- Holds a wearer's lower leg in the shin support of a walking exoskeleton. Two straps share the work on each leg, 40 mm above and below the support's middle.
- The support is a stiff shell round the front of the shin: a flat 32 mm front between two quarter-round corners of 52 mm outside radius, so 136 mm wide. It is open behind.
- The calf behind it fills about a half circle as wide as the shell.
- At peak knee torque the leg pulls with 108 N m / 0.123 m = 880 N: 220 N in each of the two runs of each strap.
- Opened and closed by a therapist with one hand, several times a day, on legs of different girth. Worn over clothes; the skin may have no feeling.
- 400 a year.

Skin that feels nothing must not be cut into, so the strap is 50 mm wide and 3 mm thick. It goes right round shell and calf, so the pull runs in the fabric and not through a fastening on the shell.

I close it on itself by sewn hook and loop tapes, which a hand opens at once and which let the girth vary. The strap starts at one side of the shell, passes the front and the calf, and then laps its own start. Such tapes hold about 8 N a square centimetre in shear. A lap of 115 x 50 mm therefore holds 460 N, twice the 220 N that pull.

That makes the strap about 580 mm long. Before the lap it steps out by 5 mm, the thickness of the strap and two 1 mm tapes, so the lap lies flat. The free end is rounded by 20 mm, so that it doesn't catch.

It is cut flat with sealed edges, then formed over a warm mandrel.

The part in OpenSCAD (millimetres):

```openscad
// Shin strap.

$fn = 180;

SHIN_CORNER_R = 52;
SHIN_FRONT = 32;
LEG_STRAP = 3;  // a leg strap steps out and laps its own start; sewn hook and loop tapes close it, with 8 N a square cm
TAPE = 1;
STEP_ANGLE = 30;
LAP = LEG_STRAP + 2 * TAPE;  // a shin's lap of 115 holds 460 N where 220 pull
STEP_R = LAP / 2 / (1 - cos(STEP_ANGLE));
STEP = [for (way = [-1, 1]) ["roll", STEP_R - LEG_STRAP / 2, way * STEP_ANGLE]];
STEP_LENGTH = 2 * STEP_R * sin(STEP_ANGLE);

width = 50;
thickness = LEG_STRAP;
corner = 20;
path = [
    ["roll", SHIN_CORNER_R, 90],
    ["run", SHIN_FRONT],
    ["roll", SHIN_CORNER_R, 90],
    ["run", STEP_LENGTH],
    ["roll", SHIN_CORNER_R + SHIN_FRONT / 2, 180],
    each STEP,
    ["roll", SHIN_CORNER_R + LAP, 90],
    ["run", SHIN_FRONT]
];
end_x = SHIN_CORNER_R + LAP + thickness;
end_z = SHIN_CORNER_R + LEG_STRAP + SHIN_FRONT;
eps = 0.1;

function along(a) = [cos(a), sin(a)];
function normal(a) = [-sin(a), cos(a)];

// The height of the axis about which a strip rolls.
function pivot(move) = move[2] > 0 ? move[1] + thickness : -move[1];

// The points that a strip's face at a height passes, from place p and heading a on.
function face_points(height, p = [0, 0], a = 0, k = 0) =
    k == len(path) ? [] :
    let (move = path[k])
    move[0] == "run"
        ? let (next = p + move[1] * along(a))
            concat([next + height * normal(a)], face_points(height, next, a, k + 1))
        : let (
            level = pivot(move),
            centre = p + level * normal(a),
            steps = ceil(abs(move[2]) * $fn / 360),
            end = a + move[2]
        )
            concat(
                [for (i = [1:steps]) centre + (height - level) * normal(a + move[2] * i / steps)],
                face_points(height, centre - level * normal(end), end, k + 1)
            );

module profile() {
    outer = concat([[0, 0]], face_points(0));
    inner = concat([[0, thickness]], face_points(thickness));
    polygon(concat(outer, [for (i = [len(inner) - 1:-1:0]) inner[i]]));
}

// What rounds the corners of the strap's free end.
module end_corners() {
    translate([end_x - thickness - 1, 0, end_z - corner])
        rotate([90, 0, 90])
            linear_extrude(thickness + 2)
                for (side = [0, 1])
                    mirror([side, 0])
                        translate([width / 2 - corner, 0])
                            difference() {
                                square(corner + eps);
                                circle(corner);
                            }
}

difference() {
    rotate([90, 0, 0])
        linear_extrude(width, center = true)
            profile();
    end_corners();
}
```
